Needed: the rails of the cargo gates, two to a gate and two gates to a vehicle, 80 a year.

Each rail runs between two aluminium end plates, 6 mm thick, whose outer faces are 724 mm apart. It passes through a 30.3 mm hole in each and is welded there. The outer faces lie against the bed's side panels, so neither rail nor weld may stand proud. One or two uprights between the ends tie the two rails together, with the same holes.

A 300 kg load that slides on a 30° slope leans on the gate with 1,470 N; count half of it on each rail, evenly spread. People also lift the gate out by its rails, so keep it light. It stands in the rain.

The holes fix the outside at 30 mm, which leaves wall and length to choose. A wall of 2 mm in 6061-T6 gives a section modulus of 1,155 mm³. Half of the cargo's push, 736 N spread over some 712 mm, bends the rail with 736 × 0.712 / 8 = 66 Nm, even if its ends turn freely. That is 57 MPa. Beside a weld this alloy still holds about 110 MPa, so there is a factor of nearly two where an upright is welded on at mid-span. If all of the push came on one rail, it would see 113 MPa, right at that limit. A load less than 230 mm high does that to the lower rail, as it does not reach the upper one, and a tall load that tips does it to the upper rail, so both should be lashed.

The tube is sawn square to 722 mm. Each end then stops 1 mm inside the end plate's outer face, and the weld can fill that step without touching the panel. It weighs about 0.34 kg.

The part in CadQuery (millimetres):

```python
"""Gate tube."""

import cadquery as cq

BED_X = 385
RIB_W = 42
BED_PANEL_T = 2
BED_TUBE = 30
BED_WALL = 2
GATE_HALF = BED_X - RIB_W / 2 - BED_PANEL_T

result = (
    cq.Workplane("XY", origin=(0, 0, 1 - GATE_HALF))
    .circle(BED_TUBE / 2)
    .circle(BED_TUBE / 2 - BED_WALL)
    .extrude(2 * (GATE_HALF - 1))
)
```
